Renters of a fishing drone fit its propellers by hand. This part stays on the propeller and couples it to the motor.

Heights are from the rim of the motor's seat.
1. The seat is a 17 mm cup with six round pockets, 4 mm wide, on a 7.75 mm radius, all 7.5 mm deep. A 9 mm boss in it ends at -5, with a 7 mm clip on top.
2. The 5 mm shaft ends at -0.5. Two motors have a 3.2 mm socket in it, 2.4 mm deep; two have a 3 mm pin as its last 2.5 mm. A propeller for the first kind must not seat on the second.
3. A hand nut with a 22.5 mm thread bore pulls the part down. Its 2.5 mm thick top has an 18.4 mm opening. It must not get lost. Its thread is right-handed on the first kind of motor and left-handed on the second.
4. The propeller has a 4 mm bore and two M3 holes 12 mm apart.
5. Torque 0.95 N m, lift 35 N, salt water; 8,000 a year.

One hub serves all four motors. It is turned from 6061-T6, its spline is milled, and it is anodised against the salt water.

Six lobes fill the cup's pockets with 0.05 mm of play. They centre the hub and carry the torque, about 0.95 N m / (6 x 7.75 mm) = 20 N each. They reach 7.2 mm down, just short of the floor. A 10 mm recess clears boss and clip, and a 5.5 mm bore clears the shaft.

Above that, a 2.98 mm hole takes a pressed 3 mm dowel. Hubs for the socketed shafts get one; on the other shafts its end, at -2.7, strikes their pin at -0.5 and holds the hub 2.2 mm too high. The nut reaches the seat's thread even so, but it is of the wrong hand and can't start. The remaining hubs leave the hole empty. They would seat on a socketed shaft too; there only the nut's hand stops them from being fastened.

The 21.8 mm flange passes the nut's thread and is caught by its top. The neck above is 18 mm thick and 3 mm high, 0.5 mm more than the nut's top, so the nut turns freely but stays captive under the propeller. A 3.94 mm spigot centres the propeller, and two M3 threads hold it.

The part in build123d (millimetres):

```python
"""Propeller hub. Its spline centres it in the cup of the motor's seat and drives it. Z points up, and the seat's rim lies at Z = 43."""

import math
from build123d import *

CUT = Mode.SUBTRACT
DOWN = (0, 0, -1)
BOTH = (1, -1)
SHAFT_D = 5
CLIP_T = 0.6
SEAT_TOP = 43
CUP_FLOOR = 38
CUP_D = 17
SHAFT_TOP = 42.5
LOBES, LOBE_R, LOBE_D, LOBE_FLOOR, LOBE_PLAY, BELL_BOSS_D = 6, 7.75, 4, 35.5, 0.05, 9  # the spline that drives the hub; it is 2 deep in before the nut meets its thread
KEY_D, KEY_LOW, KEY_L = 3, 40.3, 6  # the clockwise motors' shafts end in a pin, the others' in a socket for the hub's key pin
HUB_FLANGE_D, HUB_FLANGE_TOP, HUB_D, HUB_TOP = 21.8, 46.5, 18, 49.5
PROP_BORE = 4
PROP_SCREWS = [(s * 6, 0) for s in BOTH]


def level(z):
    return Plane.XY.offset(z)


def facing(at, way, across=None):
    """The place whose Z points the given way."""
    return Location(Plane(origin=at, z_dir=way, x_dir=across))


def below(spots, z):
    """Places of holes, screws and inserts that go in from underneath."""
    return [facing((x, y, z), DOWN) for x, y in spots]


def revolved(profile):
    return Solid.revolve(Face(Wire.make_polygon([(r, 0, z) for r, z in profile])), 360, Axis.Z)


def turned(profile, at=Location(), mode=Mode.ADD):
    """Revolves a list of (radius, height) about the Z of each place."""
    body = revolved(profile)
    add([place * body for place in (at if isinstance(at, list) else [at])], mode=mode)


def posts(spots, start, end, d, draft=0.0, mode=Mode.ADD):
    """Upright posts or holes, d across at the start; they narrow toward the end by the draft."""
    far = d / 2 - abs(end - start) * math.tan(math.radians(draft))
    turned([(0, start), (d / 2, start), (far, end), (0, end)], [Pos(x, y) for x, y in spots], mode)


def drill(d, depth, point=False):
    return revolved([(0, 0.5), (d / 2, 0.5), (d / 2, -depth), (0, -depth - 0.3 * d * point)])


def bores(places, d, depth, point=False):
    """Holes into the faces at the places; a drilled blind one ends in the drill's point."""
    add([place * drill(d, depth, point) for place in places], mode=CUT)


CLIP_GROOVE_TOP = CUP_FLOOR + CLIP_T + 0.05


def lobes(play=0.0):
    with BuildSketch() as spline:
        Circle(CUP_D / 2 - play)
        with PolarLocations(LOBE_R, LOBES):
            Circle(LOBE_D / 2 - play)
        fillet([v for v in vertices() if Vector(v).length < CUP_D / 2 + 0.01 and abs(v.Y) > 0.01], 1.6 + play)
    return spline.sketch


HUB_LOW, HUB_NOSE_D, HUB_TAP = LOBE_FLOOR + 0.3, 2 * LOBE_R + LOBE_D + 0.5, 7
HUB_UPPER = [(PROP_BORE / 2 - 0.33, HUB_TOP + 3), (PROP_BORE / 2 - 0.03, HUB_TOP + 2.7), (PROP_BORE / 2 - 0.03, HUB_TOP), (HUB_D / 2, HUB_TOP), (HUB_D / 2, HUB_FLANGE_TOP), (HUB_FLANGE_D / 2, HUB_FLANGE_TOP)]
HUB_LOWER = [(CUP_D / 2 - 0.5, HUB_LOW), (HUB_NOSE_D / 2, HUB_LOW + 0.8), (HUB_NOSE_D / 2, SEAT_TOP), (HUB_FLANGE_D / 2, SEAT_TOP)]
HUB_RECESS, HUB_SHAFT_ROOM = (BELL_BOSS_D + 1, CLIP_GROOVE_TOP + 0.8), (SHAFT_D + 0.5, SHAFT_TOP + 0.3)  # across, and up to
KEY_SEAT, KEY_SEAT_TOP = KEY_D - 0.02, KEY_LOW + KEY_L + 0.8

with BuildPart() as hub:
    turned([(0, HUB_TOP + 3)] + HUB_UPPER + HUB_LOWER[::-1] + [(0, HUB_LOW)])
    with BuildSketch(level(HUB_LOW)):
        Circle(HUB_FLANGE_D)
        add(lobes(LOBE_PLAY), mode=CUT)
    extrude(amount=SEAT_TOP - HUB_LOW, mode=CUT)
    for d, top in (HUB_RECESS, HUB_SHAFT_ROOM):
        posts([(0, 0)], HUB_LOW, top, d, mode=CUT)
    bores(below([(0, 0)], HUB_LOW), KEY_SEAT, KEY_SEAT_TOP - HUB_LOW, point=True)
    bores([Pos(x, y, HUB_TOP) for x, y in PROP_SCREWS], 3, HUB_TAP, point=True)

result = hub.part
```
